- Joins a lead-screw nut to the plate of a router's depth slide.
- Datum: the screw's axis, and the centre of the plate's hole pattern along it.
- Plate: its face lies 16 mm from the axis. It is 3 mm thick, with four holes for M4 x 10 screws, 24 mm apart across and 14 mm along the axis.
- Nut: 22 mm flange with four M3 holes on a 16 mm circle, at 45 degrees to the plate. Its 10.2 mm barrel enters by 10 mm. The flange bears on the end that faces the work, 13 mm from the pattern's centre.
- Room: a frame member 15 mm behind the axis; a screw bearing 15 mm beyond the pattern's centre at the top of travel; 66 mm across.
- Load: up to 270 N along the screw, either way.
- 1,000 a year.

Thrust acts 16 mm from the plate, so it also tips the block: 270 x 16 = 4.3 N m. The block is 26 mm long, so it heels on an edge 20 mm from the far screws and loads those two with about 108 N each. M4 threads in 6061 aluminium hold that easily with 7 mm of engagement.

The body is 34 x 29 x 26 mm. It reaches 13 mm behind the axis, which backs the whole 22 mm flange and still clears the frame by 2 mm. At the top of travel it also stops 2 mm short of the bearing.

The bore is 10.5 mm, 0.3 more than the barrel, so the flange and its screws locate the nut while it lines itself up with the screw. M3 and M4 holes are threaded 9 mm deep and miss each other and the bore.

No stock bar measures 34 x 29 mm, so it is sawn from a larger one, milled to size on its four sides, faced at both ends, bored and tapped.

CAD program (CadQuery, mm):

```python
"""Nut block. The screw on z, the face for the slide plate toward +y."""

import cadquery as cq

PITCH = {3: 0.5, 4: 0.7, 5: 0.8, 6: 1.0, 8: 1.25}
PLATE_T = 3

CLAMP_BORE = 71
CLAMP_BACK = 50
BARREL_D = 69  # the router's barrel
CLAMP_Y = (CLAMP_BORE - BARREL_D) / 2  # the clamp's bore is wider than the barrel, so its centre stands so far from the router's axis
BUSH_H = 22
SK_AXIS = 20
KP_AXIS = 15
SLIDE_FACE = CLAMP_Y - CLAMP_BACK
SLIDE_Y = SLIDE_FACE - PLATE_T
ROD_Y = SLIDE_Y - BUSH_H / 2
TOWER_Y = ROD_Y - SK_AXIS
SCREW_Y = TOWER_Y + KP_AXIS
NUT_BLOCK_B = 34
NUT_BLOCK_L = 26
NUT_BLOCK_BACK = 13
NUT_BLOCK_HOLES = (24, 14)
NUT_D = 10.2
NUT_PCD = 16
NUT_THREAD = 8

NUT_BLOCK_FACE, NUT_BLOCK_BORE = SLIDE_Y - SCREW_Y, NUT_D + 0.3


def tapped_hole(places, size, depth):
    return places.cboreHole(size - PITCH[size], size, depth, depth + 2 * PITCH[size])


block = (
    cq.Workplane("XY", origin=(0, -NUT_BLOCK_BACK, 0))
    .box(NUT_BLOCK_B, NUT_BLOCK_BACK + NUT_BLOCK_FACE, NUT_BLOCK_L, centered=(True, False, True))
    .faces("<Z")
    .workplane(origin=(0, 0, 0))
    .cskHole(NUT_BLOCK_BORE, NUT_BLOCK_BORE + 1, 90)
)
block = tapped_hole(
    block.faces("<Z").workplane(origin=(0, 0, 0)).polarArray(NUT_PCD / 2, 45, 360, 4),
    3,
    NUT_THREAD + 1,
)
block = tapped_hole(
    block.faces(">Y").workplane(origin=(0, 0, 0)).rarray(*NUT_BLOCK_HOLES, 2, 2),
    4,
    NUT_THREAD + 1,
)

result = block
```
